In a delivery robot's base, a power circuit board sits directly in front of the battery. One piece has to carry the board and keep the battery from sliding forward.
- Datum: on the base plate, straight below the middle of the battery's front face; y points forward.
- Board: 130 x 100 mm, M3 holes 120 x 90 apart, centred at y = 58. Its underside needs 8 mm of air.
- Base plate: M4 threads at x = ±76, y = 20. Beyond y = 34 the plate is only 66 wide.
- Castor plates move beside it from y = 41 on, beyond x = ±71. A charging block starts at y = 122.
- Battery: 6 kg, 140 wide, 130 high, on a 1.5 mm tray that ends level with its front face. Take 60 N forward for a hard stop.
- The battery must slide out forward once this piece and the charging block are removed.
- 3,000 a year.

Both jobs fit one bent sheet: a flat under the board and a lip turned up in front of the battery. Removing two screws takes away board and barrier together.

I use 1.52 mm DC01 steel, laser-cut, bent once and zinc plated. The lip is 24 mm high and stands 1 mm off the battery. With 60 N at its top edge over the battery's 140 mm width, the bend sees 60 × 22.5 / 54 = 25 N/mm².

The sheet is 166 mm wide at the lip, to reach the threads at ±76. From y = 32 it narrows to 134 mm, which clears the castor plates by 4 mm and still leaves about 5 mm of sheet beside the board's holes. It ends at y = 109.

Four 4.2 mm holes take pressed-in M3 standoffs, 10 mm long and flush underneath, which leave 8.5 mm of air under the board. Nobody then has to hold nuts under the sheet.

The model, in FreeCAD:

```python
"""Board carrier. Carries the power board, and its lip shuts the battery in: with it and the charging block taken out, the battery slides out forward.

The origin is on the base plate under the battery's middle, 100 behind the brief's datum.
"""

import math

import FreeCAD as App
import Part
from FreeCAD import Vector

SIDES = (-1, 1)  # left, right


def corners(across, along, at=(0, 0)):
    return [(at[0] + i * across / 2, at[1] + j * along / 2) for j in SIDES for i in SIDES]


THIN_T = 1.52
CLEAR = {3: 3.4, 4: 4.5, 5: 5.5, 6: 6.6, 10: 10.5}
CLINCH = {3: 4.2, 4: 5.4}  # holes for self-clinching nuts and standoffs
CASTOR_BAY = (33, 134)
BATTERY = (140, 200, 130)
BATTERY_LIP = 24
CARRIER_SCREWS = [(-76, 120), (76, 120)]
POWER_BOARD = (130, 100)
POWER_AT = (0, 158)
BOARD_EDGE = 5  # from a board's edge to its holes


def board_holes(size, at=(0, 0)):
    return corners(size[0] - 2 * BOARD_EDGE, size[1] - 2 * BOARD_EDGE, at)


def bent_angle(lip_y, height, end_y, thickness, radius, width):
    """A strip of that width along x, with a lip up at lip_y (its middle) and that inside radius."""
    x = -width / 2
    front, back = lip_y - thickness / 2, lip_y + thickness / 2
    outer = radius + thickness
    centre_y, centre_z = back + radius, outer

    def bend(r):
        d = r * math.sqrt(0.5)
        return Part.Arc(
            Vector(x, centre_y - r, centre_z),
            Vector(x, centre_y - d, centre_z - d),
            Vector(x, centre_y, centre_z - r),
        ).toShape()

    section = Part.Wire([
        Part.makeLine(Vector(x, front, height), Vector(x, front, centre_z)),
        bend(outer),
        Part.makeLine(Vector(x, centre_y, 0), Vector(x, end_y, 0)),
        Part.makeLine(Vector(x, end_y, 0), Vector(x, end_y, thickness)),
        Part.makeLine(Vector(x, end_y, thickness), Vector(x, centre_y, thickness)),
        bend(radius),
        Part.makeLine(Vector(x, back, centre_z), Vector(x, back, height)),
        Part.makeLine(Vector(x, back, height), Vector(x, front, height)),
    ])
    return Part.Face(section).extrude(Vector(width, 0, 0))


def both(points):
    """The points of the right side, and their twins on the left."""
    return [(side * x, y) for side in SIDES for x, y in points]


LIP_Y = BATTERY[1] / 2 + 1 + THIN_T / 2

carrier = bent_angle(LIP_Y, BATTERY_LIP, POWER_AT[1] + POWER_BOARD[1] / 2 + 1, THIN_T, THIN_T, 2 * CARRIER_SCREWS[1][0] + 14)

cutters = []
for x, y in both([(POWER_BOARD[0] / 2 + 52, CASTOR_BAY[1] + 48)]):  # for the leading castors
    bay = Part.makeBox(100, 100, 3 * THIN_T, Vector(x - 50, y - 50, -THIN_T))
    upright = [e for e in bay.Edges if abs(e.Length - 3 * THIN_T) < 1e-6]
    cutters.append(bay.makeFillet(4, upright))
for d, places in ((CLINCH[3], board_holes(POWER_BOARD, POWER_AT)), (CLEAR[4], CARRIER_SCREWS)):
    for x, y in places:
        cutters.append(Part.makeCylinder(d / 2, 3 * THIN_T, Vector(x, y, -THIN_T)))

result = carrier.cut(cutters).removeSplitter()
Part.show(result)
```
